The round floor over a couch's pit is made of two half panels, 8 mm aluminium, on a welded steel frame. Beyond the column's hole their seam needs something under it.

- Along the seam, measured from the floor's centre, the free space runs from a cross member's face at 935 mm to the inner face of the rim at 1,272 mm.
- Cross member and rim are both 80 mm high, flush above and below.
- The rim's two half hoops also meet on this line, and have to be tied together there.
- Someone may put 1.5 kN on the seam at any point.
- The panels are screwed down elsewhere.
- One in each floor, four a year.

This is a short beam held at both ends, so stiffness comes easily and the simplest stock will do: S355 rectangular tube, 40 × 80 × 5, sawn square to 336. The 80 height brings it flush with its neighbours, so the panels lie flat. The length leaves 1 at the rim on the seam's line, and 0.8 at the tube's sides, where the hoop curves in, for the weld to bridge. A tube of 336.8 would have 0.2 on the line but only 0.04 at its sides: too little for a sawn tube to drop in.

Between its rounded corners the top is flat for 20, which gives each panel's edge almost 10 to rest on, enough for plate that is screwed down elsewhere. Its 40 width covers the joint of the two half hoops, so one end weld ties both. With 1.5 kN at mid-length, even taken as simply supported, the moment is 1,500 × 0.336 / 4 = 126 N·m. Over 18.8 cm³ that is 7 MPa. The tube has no holes, because no screw goes into it.

The part in FreeCAD (millimetres):

```python
"""Seam joist."""

import FreeCAD as App
import Part
from FreeCAD import Vector

DISC_R = 1280
JOIST = (40, 80, 5)
TRIMMER_X = 915
RIM_R = DISC_R - 2
RIM_T = 6
JOIST_END = RIM_R - RIM_T - 1  # the hoop curves in by 0.16 at the tube's sides; the weld bridges the rest
SEAM_JOIST_START = TRIMMER_X + JOIST[0] / 2
start = SEAM_JOIST_START
end = JOIST_END


def rounded_bar(width, height, radius, z):
    """Bar along x from start to end, with its long edges rounded."""
    bar = Part.makeBox(end - start, width, height, Vector(start, -width / 2, z))
    long_edges = [e for e in bar.Edges if e.BoundBox.XLength > (end - start) / 2]
    return bar.makeFillet(radius, long_edges)


w, h, wall = JOIST
outer = rounded_bar(w, h, 2 * wall, 0)
inner = rounded_bar(w - 2 * wall, h - 2 * wall, wall, wall)
tube = outer.cut(inner)

result = tube
Part.show(result)
```
